We need 4,000 legs a year for the floor stand of a hand-operated sheet shear. Two legs form each end frame, leaning towards each other.

Take the top of the floor strip as datum height and the frame's centre line as datum across. The foot is centred 148.8 mm from that line. The top meets the flat underside of a cross bar 573.0 mm higher, centred 37.4 mm from the line. Strip and bar are both mild steel, 50.8 mm wide, and the leg is joined to them permanently.

With a user hanging on the shear's handle, one leg can carry about 2 kN along its length. Smaller pushes come along the shear's bed, square to the frame. The stand is used in a dry workshop.

The two end positions fix the lean: atan((148.8 − 37.4) / 573.0) = 11 degrees. The leg is therefore 583.7 mm long, with both ends sawn parallel at 11 degrees so that they sit flat for welding.

I use S235 flat bar, 50.8 × 6.35 mm, which welds readily and needs nothing but two saw cuts. Its width matches the strip and cross bar, and runs along the shear's bed, where the frame has no splay to brace it.

Buckling across the thin side decides the thickness. With pinned ends the limit is π² × 206,000 × 1,084 / 584² = 6.5 kN, three times the 2 kN load. Tube would be stiffer for its mass, but this load doesn't call for it.

The model, in FreeCAD:

```python
"""Leg. Lies along z, the middle of its foot at the origin; both ends are sawn to the splay."""

import FreeCAD as App
import Part
from FreeCAD import Vector
from math import cos, radians, tan

STAND_H = 600
FLAT_W, STRIP_T, LEG_T = 50.8, 7.938, 6.35
BAR_T = 9.525
LEG_SPLAY = 11
LEG_L = (STAND_H - 2 * BAR_T - STRIP_T) / cos(radians(LEG_SPLAY))

rise = LEG_T / 2 * tan(radians(LEG_SPLAY))
x = -FLAT_W / 2
profile = Part.makePolygon([
    Vector(x, -LEG_T / 2, -rise),
    Vector(x, LEG_T / 2, rise),
    Vector(x, LEG_T / 2, LEG_L + rise),
    Vector(x, -LEG_T / 2, LEG_L - rise),
    Vector(x, -LEG_T / 2, -rise),
])
leg = Part.Face(profile).extrude(Vector(FLAT_W, 0, 0))

result = leg
Part.show(result)
```
